A gripper finger 9.92 mm wide, with a 4 mm hole, swings 20° on this fixed shaft 180 times a minute. Taking the middle of the finger as datum, the aluminium body supports the shaft in 4 mm holes from 5 to 13.8 mm on each side, where its outer faces lie; nothing may stand out of them. Toward the gripper's middle, the body's round mouth cuts the walls of these holes back to 7.2 mm. An M4 set screw presses on the shaft from the side at 9.4 mm. The worst load is 110 N across the shaft, when the gripper holds a part from inside at 0.6 MPa. Grease is applied once, and 40,000 shafts are used each year.

The shaft is a plain cylinder, 3.96 mm in diameter and 27.2 mm long. That gives 0.04 mm of play in finger and body and leaves each end 0.2 mm inside the body's face.

Taken as a point load in the middle of the gap at its widest, 14.4 mm, 110 N bends it with 110 × 14.4 / 4 = 396 N mm. The stress is 65 MPa, so wear sets the material: 420 stainless, hardened and ground.

There is no flat or groove for the set screw. The screw bears on the full round, with the body's cheek straight behind it, and the shaft can go in either way round.

With no head or step, the piece can be cut from wire and chamfered 0.3 mm on a header, then ground centreless at a high rate.

The part in FreeCAD (millimetres):

```python
"""Pivot shaft: origin in the centre of one end, 13.6 mm from the finger's middle; z runs along the shaft."""

import FreeCAD as App
import Part
from FreeCAD import Vector

EDGE = 0.3  # chamfer on both ends
PIVOT_D = 4
SHAFT_D, SHAFT_L = PIVOT_D - 0.04, 27.2


def rims(shape, d, *heights):
    """The circular edges of diameter d at these heights."""
    return [e for e in shape.Edges
            if isinstance(e.Curve, Part.Circle) and abs(2 * e.Curve.Radius - d) < 1e-4
            and any(abs(e.Curve.Center.z - z) < 1e-4 for z in heights)]


shaft = Part.makeCylinder(SHAFT_D / 2, SHAFT_L, Vector(0, 0, 0))
shaft = shaft.makeChamfer(EDGE, rims(shaft, SHAFT_D, 0, SHAFT_L))

result = shaft
Part.show(result)
```
